The last axis of a robot wrist is turned by a hollow gear, with tool lines passing through its 40 mm middle. Positions are from the rear face of its crossed roller bearing, 60 × 90 × 13 mm. A 16-tooth pinion of module 0.7 runs 40.95 mm off the axis, its teeth lying 0.7 to 9 mm behind that face. In front, the tool flange enters the bearing's bore by 4 mm and clamps the inner ring against the gear with six M4 screws on a 51 mm circle. At the rear, a lip seal of 52 mm outside and 4 mm width sits in the gear and runs on a fixed nose. The gear turns in an 80 mm bore whose floor is 9.5 mm behind the bearing. Peak torque is 18 N m. Yearly need: 1,000.

The centre distance gives 2 × 40.95/0.7 − 16 = 101 teeth, 72.1 mm over the tips, which clears the 80 mm bore. At peak torque the teeth carry 18/0.03535 = 509 N over a 7.5 mm face.

One piece serves as gear, bearing seat and seal housing, so there is no joint between teeth and bearing. A 67 mm shoulder backs the inner ring. The seat in front is 59.99 mm across and 8.5 mm long, which ends 0.5 mm short of the flange, so the screws clamp the ring and not the gear.

The M4 threads lie in the wall between the 40 mm bore and the seat. The seal's 52 mm pocket still leaves 8.5 mm of metal under the teeth.

I turn and hob it from 16MnCr5. The case must be shallow, about 0.15 mm, because a tooth is only 1.1 mm thick and needs a tough core. The bearing seat is ground after hardening.

The model, in CadQuery:

```python
"""J6 hollow gear. It stands on its rear face, z = 0, which lies 8.5 mm behind the bearing's rear face; z points to the tool flange."""

import math
import cadquery as cq

LEAD = 0.3  # lead-in chamfer
BEARING_FIT = 0.01  # off a journal for a push fit; onto it, or off a seat, for a light press
PITCH = {4: 0.7}
J6_BEARING = (60, 90, 13)
J6_MODULE = 0.7
J6_WHEEL_TEETH = 101
J6_GEAR_X, J6_BEARING_X = 58.5, 67
J6_INNER_SEAL = (45, 52, 4)  # closes the room round the gear toward the tool lines
FLANGE_CIRCLE = 51
FLANGE_BORE = 40
BACKLASH = 0.06  # of the module

LENGTH = 17
GEAR_HIGH = 7.5
SHOULDER = J6_BEARING_X - J6_GEAR_X


def turned(profile):
    """Revolves a half section of (radius, height) about z."""
    return cq.Workplane("XZ").polyline(profile).close().revolve(360, (0, 0, 0), (0, 1, 0))


def wheel_blank():
    """The turned piece, with broken edges."""
    outside = J6_MODULE * (J6_WHEEL_TEETH + 2) / 2
    collar = 67 / 2
    journal = (J6_BEARING[0] - BEARING_FIT) / 2
    seal, seal_depth = J6_INNER_SEAL[1] / 2, J6_INNER_SEAL[2]
    bore = FLANGE_BORE / 2
    return turned([
        (outside - LEAD, 0), (outside, LEAD),
        (outside, GEAR_HIGH - LEAD), (outside - LEAD, GEAR_HIGH),
        (collar, GEAR_HIGH), (collar, SHOULDER - LEAD), (collar - LEAD, SHOULDER),
        (journal, SHOULDER), (journal, LENGTH - LEAD), (journal - LEAD, LENGTH),
        (bore + LEAD, LENGTH), (bore, LENGTH - LEAD),
        (bore, seal_depth + LEAD), (bore + LEAD, seal_depth),
        (seal, seal_depth), (seal, LEAD), (seal + LEAD, 0),
    ])


def tooth_gaps(module, count, high):
    """The gaps between involute spur teeth of 20 degrees, one of the teeth on x."""
    pitch, pressure = module * count / 2, math.radians(20)
    base, root, tip = pitch * math.cos(pressure), pitch - 1.25 * module, pitch + 1.1 * module

    def flank(radius):
        roll = math.acos(min(base / radius, 1))
        half = (math.pi / 2 + BACKLASH) / count - math.tan(pressure) + pressure + math.tan(roll) - roll
        return radius * math.cos(half), radius * math.sin(half)

    start = max(base, root + 0.2 * module)
    upper = [flank(radius) for radius in (root, start, (start + tip) / 2, tip)]
    lower = [(x, -y) for x, y in upper]
    gap = (
        cq.Workplane("XY")
        .moveTo(*lower[0])
        .lineTo(*upper[0])
        .lineTo(*upper[1])
        .threePointArc(upper[2], upper[3])
        .lineTo(tip + module, 0)
        .lineTo(*lower[3])
        .threePointArc(lower[2], lower[1])
        .close()
        .extrude(high)
        .val()
    )
    return cq.Workplane("XY").polarArray(0, 180 / count, 360, count).eachpoint(lambda place: gap.moved(place))


def tapped(circle, count, start, d, depth, top):
    """A ring of tapped holes that go down from the height top."""
    r, core = d / 2, round(d - PITCH[d] + 0.01, 1) / 2
    drilled = depth + 2 * PITCH[d]
    hole = turned([
        (0, top - drilled - core / math.tan(math.radians(70))),
        (core, top - drilled), (core, top - depth),
        (r, top - depth), (r, top), (0, top),
    ]).val()
    return cq.Workplane("XY").polarArray(circle / 2, start, 360, count).eachpoint(lambda place: hole.moved(place))


result = (
    wheel_blank()
    .cut(tooth_gaps(J6_MODULE, J6_WHEEL_TEETH, GEAR_HIGH))
    .cut(tapped(FLANGE_CIRCLE, 6, 30, 4, 10, LENGTH))
)
```
